In a flat 115 V heater, this layer separates the live winding from the earthed steel plate that clamps it. Places are (x, y) from the heater's middle.

- Clamp plate: 76 mm along x, 296 mm along y.
- Live ribbon at up to 450 °C lies on strips that cover x = 7 to 33 mm on both sides, from y = −130 to 130 mm. Keep at least 3 mm of insulation between them and any earthed metal beside them.
- Four 5 mm studs pass through at x = 0, y = ±57 and ±103.
- Two 3 mm rivets through the whole stack, at (0, ±80), hold the layers together.
- Two terminal heads, hexagons of 7 mm across flats, at (±13, −137), must reach through to the winding's side.
- Two rivet rims, 5.5 mm in diameter and 0.5 mm high, stand out of the clamp plate at (±28, −137). They mustn't hold the layers apart.
- The stack is clamped by about 290 N at each stud.

Yearly need: 4,800.

At 450 °C plastics are out, and a thin ceramic sheet would crack under the clamp. Mica sheet insulates at that heat and takes the pressure. At 4,800 a year, a steel-rule die cuts outline and holes in one stroke.

The sheet is 0.5 mm thick. The 0.5 mm rivet rims then lie flush in their 6.5 mm holes, and the clamp plate beds on mica.

The outline follows the clamp plate, 76 × 296 mm, with 2 mm corner radii. It reaches 5 mm past the winding strips on the long edges. The stud holes are 6.6 mm, which gives the 5 mm studs 0.8 mm of play all round and still leaves 3.7 mm of mica to the strips. The rivets that locate the layers get close holes of 3.2 mm. The terminal heads measure 8.1 mm over their corners and pass through 9 mm holes.

CAD program (CadQuery, mm):

```python
"""Cover mica. Covers the winding; the terminal heads (POSTS) and the rivet rims on the clamp plate (BRIDGE_RIVETS) lie in its holes."""

import cadquery as cq

SIDES = (-1, 1)
CLEAR = {3: 3.4, 4: 4.5, 5: 5.5, 6: 6.6}  # clearance holes
CORNER = 2
RIB_W = 35
HOOP_PITCH = 120
WELD_LAND = 4.5  # kept free beside each long edge, for the weld of the rib that stands there
HEATER_W, HEATER_L = HOOP_PITCH - RIB_W - 2 * WELD_LAND, 296
MICA_T = 0.5
ZONE_Y = [s * 80 for s in SIDES]  # the rivets' places, each midway between two studs
POST_X, POST_Y, POST_HOLE, BRIDGE_RIVET_X = 13, -137, 9, 28
POSTS, BRIDGE_RIVETS = ([(s * x, POST_Y) for s in SIDES] for x in (POST_X, BRIDGE_RIVET_X))
HEATER_STUD_PITCH = 46
HEATER_STUDS = [(0, y + s * HEATER_STUD_PITCH / 2) for y in ZONE_Y for s in SIDES]
RIVET_HOLE = 3.2
RIVET_ROOM = 6.5
HEATER_RIVETS = [(0, y) for y in ZONE_Y]


def mica_sheet(t):
    """The heater's outline, with the holes for its rivets and for the studs."""
    return (
        cq.Workplane("XY")
        .rect(HEATER_W, HEATER_L)
        .extrude(t)
        .edges("|Z")
        .fillet(CORNER)
        .faces(">Z")
        .workplane(origin=(0, 0, 0))
        .pushPoints(HEATER_STUDS)
        .hole(CLEAR[6])
        .pushPoints(HEATER_RIVETS)
        .hole(RIVET_HOLE)
    )


result = (
    mica_sheet(MICA_T)
    .pushPoints(POSTS)
    .hole(POST_HOLE)
    .pushPoints(BRIDGE_RIVETS)
    .hole(RIVET_ROOM)
)
```
